A gripper has two of these back to back in one cylinder, each pulling or pushing a jaw through its rod.
- Datum: the face toward the other piston, Z toward the rod.
- Cylinder 30 mm, air at 7 bar on either side. Closing pulls the rod with 440 N, opening pushes it with 495 N.
- Rod 9.95 mm, with an M5 thread in its end, which stands at Z 4.5. Air must not leak past that thread.
- Seals to use: O-ring 26 x 2 in the cylinder, O-ring 5 x 1 at the rod's end.
- Guide ring 30 x 28 x 2, split.
- A urethane bumper, 10 x 18 x 2 mm, must stand out to Z 8.5 and meet the cylinder's cap.
- The other piston comes within 1.5 mm, so nothing may stand proud of Z 0.
- 800 a year.

Length here adds to the gripper's length twice over, so the piston is only 8 mm thick. It is turned from 6061-T6 to 29.7 mm, and the split PTFE ring, not the aluminium, runs on the cylinder.

The O-ring's groove lies nearest the front face and the guide ring's behind it, with about 1 mm of land on each side. The groove's floor lies 1.65 mm from the cylinder, which squeezes the 2 mm cord by 0.35 mm.

The rod's end sits in a 10 mm seat, and an M5 countersunk screw from the front pulls it home; the head lies flush with the face. Closing force hangs on that screw, while opening force goes straight into the seat. A ring recess of 7.4 mm, 0.8 mm deep, holds the small O-ring that shuts the way past the thread. The bumper is pressed into a 17.5 mm recess, 1.5 mm deep, and stands out 0.5 mm.

The part in CadQuery (millimetres):

```python
"""Piston. The face toward the other piston lies at z = 0."""

import cadquery as cq

CLEARANCE = {2.5: 2.9, 3: 3.4, 5: 5.5, 6: 6.6, 10: 11}
SUNK_HEAD = {3: (6.72, 2), 5: (11.2, 3)}  # ISO 10642: diameter, key
CYLINDER_D = 30
PISTON_D = 29.7
PISTON_T = 8
PISTON_GLAND_D, GLAND_W, PISTON_GLAND_AT = 26.7, 2.65, 2.3  # for an O-ring 26 x 2
GLIDE_D = 28
GLIDE_W = 2
GLIDE_AT = 5.8
ROD_BORE = 10
ROD_SINK = 3.5
END_GLAND_D, END_GLAND_DEPTH = 7.4, 0.8  # for an O-ring 5 x 1, which shuts the way past the piston's screw
BUMPER_SEAT_D = 17.5
PISTON_BUMPER_SINK = 1.5


def groove(inner, outer, at, width):
    """A groove round the Z axis."""
    return (
        cq.Workplane("XY", origin=(0, 0, at - width / 2))
        .circle(outer / 2)
        .circle(inner / 2)
        .extrude(width)
    )


piston = (
    cq.Workplane("XY")
    .circle(PISTON_D / 2)
    .extrude(PISTON_T)
    .edges("%CIRCLE")
    .chamfer(0.3)
    .cut(groove(PISTON_GLAND_D, CYLINDER_D, PISTON_GLAND_AT, GLAND_W))
    .cut(groove(GLIDE_D, CYLINDER_D, GLIDE_AT, GLIDE_W))
    .faces(">Z")
    .workplane(origin=(0, 0, PISTON_T))
    .hole(BUMPER_SEAT_D, PISTON_BUMPER_SINK)
    .faces(">Z")
    .workplane(origin=(0, 0, PISTON_T))
    .hole(ROD_BORE, ROD_SINK)
    .faces(">Z")
    .workplane(origin=(0, 0, PISTON_T))
    .hole(END_GLAND_D, ROD_SINK + END_GLAND_DEPTH)
    .faces("<Z")
    .workplane(origin=(0, 0, 0))
    .cskHole(CLEARANCE[5], SUNK_HEAD[5][0], 90, PISTON_T)
)

result = piston
```
